A toy snake is steered by infrared light of 940 nm, and this small window on its crown must let that light in from all round while it hides the receiver. The receiver is a 3 mm round with a domed top, upright on the window's axis, and its top stands 3.0 mm above the seat, a downward-facing ledge inside the head; from that ledge a 5.35 mm hole leads up through a roof about 1.5 mm thick, and a 7.2 mm recess lies below it. The window may stand up to 5 mm above the seat, must not come out when a child picks at it or the toy falls 0.8 m, and is needed 200,000 times a year.

Polycarbonate can be dyed black and still pass infrared, and it is tough enough for a part that sticks out of the crown. It is injection moulded.

The outside is a 5.2 mm cylinder that ends in a half sphere 4.1 mm above the seat, so about 2.6 mm shows and light can enter from any side. The wall is 1 mm throughout. That leaves a 3.2 mm bore, 0.1 mm round the receiver and 0.1 mm above it.

A 7 mm flange, 1 mm thick, lies under the ledge. The dome goes in from inside, so picking at it only pulls the flange against the roof, and the flange's face gives the glue its place. The gate sits on the flange's edge, out of sight. The bore opens to 4.2 mm at the bottom, to lead the receiver in when the head is closed.

CAD program (OpenSCAD, mm):

```openscad
// Receiver dome. Drawn from the face of its flange; a chamfer leads the receiver in.

$fn = 96;

DOME_D = 5.2;
DOME_TOP = 34;
DOME_SEAT = 29.9;
DOME_FLANGE = 7;
DOME_WALL = 1;  // its flange lies under the crown

r = DOME_D / 2;
bore = DOME_D / 2 - DOME_WALL;
band = DOME_TOP - DOME_SEAT - DOME_D / 2;

// Quarter arc about the crown's centre, from the band up to the axis
function crown(radius) = [
    for (i = [0 : $fn / 4])
        let (a = i * 360 / $fn)
        [radius * cos(a), band + radius * sin(a)]
];

module dome() {
    outer = crown(r);
    rotate_extrude()
        polygon(concat(
            [
                [r, 0],
                [DOME_FLANGE / 2, 0],
                [DOME_FLANGE / 2, -DOME_WALL],
                [bore + 0.5, -DOME_WALL],
                [bore, -0.4]
            ],
            crown(bore),
            [for (i = [len(outer) - 1 : -1 : 0]) outer[i]]
        ));
}

dome();
```
